Please design the small hub that carries a glass code disc on the end of a motor shaft. It also clamps the rear bearing's inner ring through a shim. During setting, someone must turn it finely and hold it still while it is tightened, with the circuit board already in place.

Datum: the shim's rear face; heights go rearward.

- Shim: 12 mm outside, 6 mm bore.
- Shaft tail: 5.99 mm diameter, ends at 6.0, with an M3 thread in its end.
- Code disc: 26 mm across, 1 mm thick, 8 mm bore; its front face belongs at 6.9. It is centred under a microscope and bonded.
- Carrier round the hub: 13 mm bore.
- Board: from 9.8 to 11.4, with a 9 mm hole.
- Cover: inner face at 15.0; the screw's head, 1.65 mm high, must fit under it.

Speeds reach 6,000 rpm, and the disc must run true. Quantity: 20,000 a year.

The disc runs only as true as its seat, so bore and seat are cut in one chucking. That makes it a turned part, in 6061-T6 for quick cutting and low inertia.

The body is 12 mm across, like the shim, and ends at 6.9 mm as the disc's seat. The 6 mm bore is reamed for 6.3 mm, so it guides the whole tail. Its floor is at 6.8 mm, 0.8 mm beyond the tail's end. The screw's force therefore goes into the shim and the bearing, not into the shaft's end.

A 7.8 mm nose passes the disc with 0.1 mm all round, room for centring it by eye, and then the board's hole. It ends at 12.8 mm, 1.4 mm above the board. Two flats there, 6 mm apart, let a hollow socket turn and hold the hub while a key tightens the M3 screw through it. The head then stays about 0.5 mm below the cover.

The model, in build123d:

```python
"""Encoder hub."""

from build123d import *

LEAD_IN = 0.4
CLEAR = {2: 2.2, 2.5: 2.7, 3: 3.4}
TAIL_D = 6
SLEEVE_D, SLEEVE_SEAT, SLEEVE_DRILL_D, SLEEVE_REAM_L, SLEEVE_FLOOR = 12, 6.9, 5.8, 6.3, 6.8
SETTER_D, SETTER_L, SETTER_AF, SETTER_FLAT_L = 7.8, 12.8, 6, 2  # the hub's nose stands through the board; a hollow socket sets and holds it by its flats


def half_section(*corners):
    """A section to revolve about z. A corner is (diameter, z), with "C" or "R" and a size for a chamfer or fillet."""
    with BuildSketch() as section:
        Polygon(*[(d / 2, z) for d, z, *_ in corners], align=None)
        for d, z, *edge in corners:
            if edge:
                {"C": chamfer, "R": fillet}[edge[0]](section.vertices().sort_by_distance((d / 2, z, 0))[0], edge[1])
    return Plane.XZ * section.sketch


with BuildPart() as hub:
    revolve(half_section(
        (TAIL_D, 0, "C", LEAD_IN), (SLEEVE_D, 0), (SLEEVE_D, SLEEVE_SEAT), (SETTER_D, SLEEVE_SEAT), (SETTER_D, SETTER_L, "C", LEAD_IN),
        (CLEAR[3], SETTER_L), (CLEAR[3], SLEEVE_FLOOR), (SLEEVE_DRILL_D, SLEEVE_FLOOR), (SLEEVE_DRILL_D, SLEEVE_REAM_L), (TAIL_D, SLEEVE_REAM_L)), Axis.Z)
    with BuildSketch(Plane.XY.offset(SETTER_L)):
        Circle(SLEEVE_D / 2)
        Rectangle(SLEEVE_D, SETTER_AF, mode=Mode.SUBTRACT)
    extrude(amount=-SETTER_FLAT_L, mode=Mode.SUBTRACT)

result = hub.part
```
